It covers a floor robot's left drive wheel, which hangs on a swinging arm, and passes the robot's weight to that arm. Datum: robot's centre on the floor; x rearward, w outboard, z up, mm.

- Chassis inside floor: z = 13; screws from below at (x, w) = (-62.5, 104), (55.5, 108), (10, 142.7).
- Arm pivot: x = -40.5, z = 32.5; journals 28.3 across at w = 100 and 8 across at w = 138. The chassis holds their lower halves.
- Axle: x = 15, z = 32.5. Wheel 65 across, w = 103.5 to 117.5. The arm's top over the axle is at z = 53.5, w = 119.5 to 135.5.
- The arm drops 26°, then must stop. Its upright horn, 7 x 3, stands centred over the pivot at w = 134.
- Spring from the horn: 7.6 N, rear hook at x = 43, z = 66.5.
- Lift switch on top: holes at x = -26, w = 105.5 and 112, worked by an upright finger on the arm at x = -49.5 to -46.5, w = 127.5 to 129.8.
- Load: 13 N standing, 130 N when set down hard.
- 100,000 a year.

Everything round the arm meets here, so one ABS moulding with 2 mm walls serves as wheel well, upper pivot bearing, stop and spring anchor. It lowers over the arm. Notches open at the bottom close on the journals, so the arm needs no separate pivot pin.

The roof is at 58 mm, with an arched hood only where the tyre needs it, 1.8 mm clear of the tread. A rib 2 mm wide over the axle takes the weight. It meets the arm over about 15 mm, so 130 N makes 130 / (2 x 15.3) = 4.2 MPa on average. The end of the horn's slot stops the drop.

The spring hooks on a post under a small lip. The post's most stressed section, about 3.7 x 2.9 mm after the mould's leans, lies 4.5 mm below the pull: 7.6 x 4.5 x 6 / (2.9 x 3.7²) = 5.2 MPa, low enough for a constant load on ABS. Steel rising through the roof forms the lip, and the notches' edges lean 3° where the mould shuts off, so no slide is needed.

The part in build123d (millimetres):

```python
"""Left wheel housing, built in its place in the robot. It is drawn with y = w and mirrored at the end, so on the finished part w is -y."""

import math
from build123d import *

WALL, RIB = 2, 1.2
DRAFT, DEEP_DRAFT = 1, 0.6
SHUT_OFF = 3  # the lean of edges at which the mould's halves shut on each other
SHUT_OFF_RUN = math.tan(math.radians(SHUT_OFF))
FILLET = WALL / 2
PLAY = 0.2  # between moulded pieces that move
SCREW_PILOT = 2.3
BOSS = 6.5
TINY_PILOT = 1.35
SIDES = (-1, 1)
R = 160
HEIGHT, FLOOR_Z = 76, 11
FLOOR = FLOOR_Z + WALL
DECK = HEIGHT - WALL
WHEEL_X = 15
WHEEL_D = 65
WHEEL_Z = WHEEL_D / 2
PINION_TEETH = 12
WHEEL_STAGES = [(0.5, 46), (0.6, 50), (0.8, 44)]  # module, teeth of the larger gear
FIRST_X, SECOND_X, ARM = (sum(m * (PINION_TEETH + z) / 2 for m, z in WHEEL_STAGES[:k]) for k in (1, 2, 3))
PIVOT_X, CASE_Y, DROP = WHEEL_X - ARM, 119.5, 26
CASE_W = 16
CASE_SPLIT = 8
ARM_TAIL = 21
SLEEVE_R = 14.4
TRUNNION = 8
HORN_W = 7
HORN_T = 3
FINGER_X = (-9, -6)
FINGER_T = 2.3
WELL_X, WELL_Y, WELL_TOP = (-56.5, 50), (101, 136.7), 56
HOUSING_SCREWS = [(-62.5, 104), (55.5, 108), (10, 142.7)]
ARM_SPRING = dict(wire=0.7, outer=7, active_coils=42, free_length=42, fitted_length=80)
ARM_SPRING_Y, ARM_SPRING_Z = CASE_Y + CASE_W - HORN_T / 2, 66.5
POST_X, POST_L, POST_W, POST_LIP = PIVOT_X + HORN_W / 2 + ARM_SPRING["fitted_length"], 4, 3, 1.4
SWITCH_SIZE = (12.8, 6.5, 5.8)
SWITCH_PITCH = 6.5
SWITCH_HINGE = (-5.4, 5.3)
SWITCH_REACH = 26
SWITCH_LIFT = 15
SWITCH_LEVER_W = 3.2
SWITCH_PRESSED = 12.5  # degrees; it switches at 7.4, with 2.3 mm in hand at the tip; past 10.5 the thin lever flexes, drawn as a further swing


def polar(r, degrees, x=0, y=0):
    return x + r * math.cos(math.radians(degrees)), y + r * math.sin(math.radians(degrees))


def disc(d, x=0, y=0):
    return Face(Wire.make_circle(d / 2, Plane((x, y, 0))))


def discs(d, spots):
    return Sketch([disc(d, *spot) for spot in spots])


def outline(*corners):
    """A polygon; a third number rounds that corner."""
    turn = sum(a[0] * b[1] - a[1] * b[0] for a, b in zip(corners, corners[1:] + corners[:1]))
    face = Face(Wire.make_polygon([c[:2] for c in corners[:: 1 if turn > 0 else -1]]))
    for x, y, r in (c for c in corners if len(c) > 2 and c[2]):
        face = face.fillet_2d(r, [face.vertices().sort_by_distance((x, y, 0))[0]])
    return face


def rect(x0, x1, y0, y1, r=0):
    return outline((x0, y0, r), (x1, y0, r), (x1, y1, r), (x0, y1, r))


def square(w, h, x=0, y=0, r=0):
    return rect(x - w / 2, x + w / 2, y - h / 2, y + h / 2, r)


def hull(*circles):
    """The outline that wraps circles (x, y, r), given counterclockwise."""
    ring = list(zip(circles, circles[1:] + circles[:1]))
    normals = [math.degrees(math.atan2(b[1] - a[1], b[0] - a[0]) - math.acos((a[2] - b[2]) / math.dist(a[:2], b[:2]))) for a, b in ring]
    edges = []
    for k, (a, b) in enumerate(ring):
        start, sweep = normals[k - 1], (normals[k] - normals[k - 1]) % 360
        edges.append(Edge.make_three_point_arc(*(polar(a[2], start + sweep * t, *a[:2]) for t in (0, 0.5, 1))))
        edges.append(Edge.make_line(polar(a[2], normals[k], *a[:2]), polar(b[2], normals[k], *b[:2])))
    return Face(Wire(edges))


def slot(a, b, d):
    return hull((*a, d / 2), (*b, d / 2))


def prism(sketch, z0, z1, draft=DRAFT, on=Plane.XY):
    """The sketch drawn from z0 to z1, full size at z0 and narrowing by the draft."""
    solids = []
    for face in sketch.faces():
        solid = Solid.extrude(face.moved(Pos(0, 0, z0)), (0, 0, z1 - z0))
        if draft:
            flanks = [f for f in solid.faces() if abs(f.normal_at().Z) < 0.5]
            solid = solid.draft(flanks, Plane((0, 0, z0), z_dir=(0, 0, z1 - z0)), draft)
        solids.append(solid.moved(on.location))
    return Part(solids)


def across(profile, y0, y1, draft=0):
    """A side profile (x, z) drawn from y0 to y1."""
    return prism(profile, -y0, -y1, draft, Plane.XZ)


def pad(sketch, z0, z1, draft=DRAFT):
    add(prism(sketch, z0, z1, draft).solids())


def pocket(sketch, z0, z1, draft=DRAFT):
    add(prism(sketch, z0, z1, draft).solids(), mode=Mode.SUBTRACT)


def holes(d, spots, z0, z1):
    pocket(discs(d, spots), z0, z1, 0)


def pegs(d, spots, root, tip):
    """Locating pegs with a lead-in."""
    neck = tip - math.copysign(0.8, tip - root)
    pad(discs(d, spots), root, neck, 0)
    pad(discs(d, spots), neck, tip, 25)


def remove(*solids):
    add([s for solid in solids for s in solid.solids()], mode=Mode.SUBTRACT)


def inside_corners(piece, z=None):
    """The sharp inside corners that the last feature left on a piece; with a height, only those that lie on it."""
    faces = [(face, set(face.edges())) for face in piece.faces()]

    def hollow(edge):
        normals = [face.normal_at(edge @ 0.5) for face, edges in faces if edge in edges]
        return normals[0].get_angle(normals[-1]) > 30 and piece.part.is_inside(edge @ 0.5 + (normals[0] - normals[-1]) * 0.02)
    return piece.edges(Select.LAST).filter_by(lambda edge: z is None or all(abs((edge @ t).Z - z) < 0.001 for t in (0, 0.4, 1))).filter_by(hollow)


def switch_holes(place):
    """The first takes a screw, the second a peg."""
    return [tuple((place * Pos(s * SWITCH_PITCH / 2, 0)).position)[:2] for s in SIDES]


def switch_rails(place):
    """The case lies between them, with 0.1 of play over its whole length."""
    x, y, _ = place.position
    faces = (1.55, 1.55 + RIB), (1.45 - SWITCH_SIZE[1] - RIB, 1.45 - SWITCH_SIZE[1])
    return Sketch([rect(x + a, x + b, y - 6, y + 6) for a, b in faces])


def switch_place(side, x, y, z):
    """A microswitch lying flat on z, its lever ahead and pointing outboard; pressed home, the lever's tip is at x, y."""
    slope = SWITCH_LIFT - SWITCH_PRESSED
    along_lever, out = polar(0.15, slope + 90, *polar(SWITCH_REACH, slope, *SWITCH_HINGE))
    flat = Pos(x + out, side * (y - along_lever), z) * Rot(0, 0, 90)
    return flat if side > 0 else flat * Pos(0, 0, SWITCH_SIZE[2]) * Rot(0, 180, 0)


def dropped(x, z):
    """Where an edge of the wheel arm, upright and x behind the pivot, crosses the height z once the wheel has dropped."""
    return PIVOT_X + x / math.cos(math.radians(DROP)) + (z - WHEEL_Z) * math.tan(math.radians(DROP))


def lift_switch_place(side):
    """On the wheel housing, behind the arm's finger, which presses it when the wheel hangs free."""
    roof = WELL_TOP + WALL
    return switch_place(side, dropped(FINGER_X[1], roof + (SWITCH_SIZE[2] + SWITCH_LEVER_W) / 2), CASE_Y + CASE_SPLIT + FINGER_T - 0.5, roof)


def pivot_gap(half):
    """The side view of the gap under a wheel arm's pivot; its edges lean for the mould's shut-off."""
    foot = half + (WHEEL_Z - FLOOR) * SHUT_OFF_RUN
    return outline((PIVOT_X - half, WHEEL_Z), (PIVOT_X + half, WHEEL_Z), (PIVOT_X + foot, FLOOR), (PIVOT_X - foot, FLOOR))


def pivot_notches(side):
    """The open-bottomed bearings of the wheel arm in the housing's two walls."""
    def notch(r, y):
        through = prism(square(2 * R, 7.4, 0, side * y), FLOOR, WELL_TOP, SHUT_OFF)
        return (across(disc(2 * r, PIVOT_X, WHEEL_Z) + pivot_gap(r), -R, R) & through).solid()
    return Part([notch(SLEEVE_R, WELL_Y[0] - 1), notch(TRUNNION / 2 + 0.15, WELL_Y[1] + 1)])


def post_blade(side):
    """The steel that rises through the housing's roof to form the lip of the spring's post."""
    back, low, top = POST_X + POST_L, WELL_TOP - FILLET, ARM_SPRING_Z + 1
    run = (top - low) * SHUT_OFF_RUN
    return prism(rect(back - run, back + POST_LIP + run, *sorted(side * (ARM_SPRING_Y + s * (POST_W / 2 - 0.05 + run)) for s in SIDES)), low, top, SHUT_OFF)


side = -1

roof, finger_y, back = WELL_TOP + WALL, CASE_Y + CASE_SPLIT, POST_X + POST_L
post = outline((POST_X - 5, roof), (back + POST_LIP, roof), (back + POST_LIP, ARM_SPRING_Z + 3), (POST_X + PLAY, ARM_SPRING_Z + 3), (POST_X, roof + 4))
pilot, peg = switch_holes(lift_switch_place(1))
(x0, x1), (y0, y1) = WELL_X, WELL_Y
well = lambda by: outline((x0 - by, y0 - by, 3 + by), (x1 + by, y0 - by, 3 + by), (x1 + by, y1 + by, 1.3 + by), (x0 - by, y1 + by, 3 + by))  # tighter under the spring's post
arch = lambda by: across(disc(WHEEL_D + 3.6 + 2 * by, WHEEL_X, WHEEL_Z), 0, R)
band = lambda by: rect(WHEEL_X - 30, WHEEL_X + 30, WELL_Y[0] + 0.5 - by, CASE_Y + 0.2 + by)
with BuildPart() as housing:
    pad(well(WALL), FLOOR, roof, DEEP_DRAFT)
    add(prism(band(WALL), roof, DECK, DEEP_DRAFT) & arch(WALL))
    for x, y in HOUSING_SCREWS:
        wall = well(1).outer_wire().closest_points(Vertex(x, y, 0))[0]
        pad(disc(BOSS, x, y) + slot((x, y), (wall.X, wall.Y), WALL), FLOOR, FLOOR + 10)
    pocket(well(0), FLOOR, WELL_TOP, DEEP_DRAFT)
    fillet(inside_corners(housing), 0.8)
    hood = (prism(band(0), WELL_TOP - WALL, DECK, DEEP_DRAFT) & arch(0)).solid()
    remove(hood.fillet(0.8, hood.edges().filter_by(GeomType.LINE, reverse=True)), pivot_notches(1))
    holes(SCREW_PILOT, HOUSING_SCREWS, FLOOR, FLOOR + 8.6)
    # the robot's weight rests on a rib over the axle; the end of the horn's slot stops the dropped arm
    pad(rect(WHEEL_X - 1, WHEEL_X + 1, CASE_Y + 0.7, WELL_Y[1] + 0.5), WELL_TOP, WHEEL_Z + ARM_TAIL)
    pocket(rect(PIVOT_X - HORN_W / 2 - 0.5, dropped(HORN_W / 2, roof), ARM_SPRING_Y - HORN_T / 2 - 0.5, ARM_SPRING_Y + HORN_T / 2 + 0.5), WELL_TOP - FILLET, roof, 0)
    pocket(rect(PIVOT_X + FINGER_X[0] - 0.7, dropped(FINGER_X[1], roof) + 1, finger_y - 0.7, finger_y + FINGER_T + 0.7), WELL_TOP, roof, 0)
    # the spring's post, on a rib; peg, rails and boss of the lift switch
    add(across(post, 0, R) & prism(square(20, POST_W, POST_X, ARM_SPRING_Y), roof, DECK, DEEP_DRAFT))
    pad(rect(POST_X - 16, back - 1, ARM_SPRING_Y - 0.8, ARM_SPRING_Y + 0.8), WELL_TOP, WELL_TOP - 4)
    remove(post_blade(1))
    pegs(1.9, [peg], roof, roof + 3)
    pad(switch_rails(lift_switch_place(1)), roof, roof + 1)
    pad(disc(4, *pilot), WELL_TOP, WELL_TOP - 3)
    holes(TINY_PILOT, [pilot], roof, WELL_TOP - 3)
    if side < 0:
        mirror(about=Plane.XZ, mode=Mode.REPLACE)

result = housing.part
```
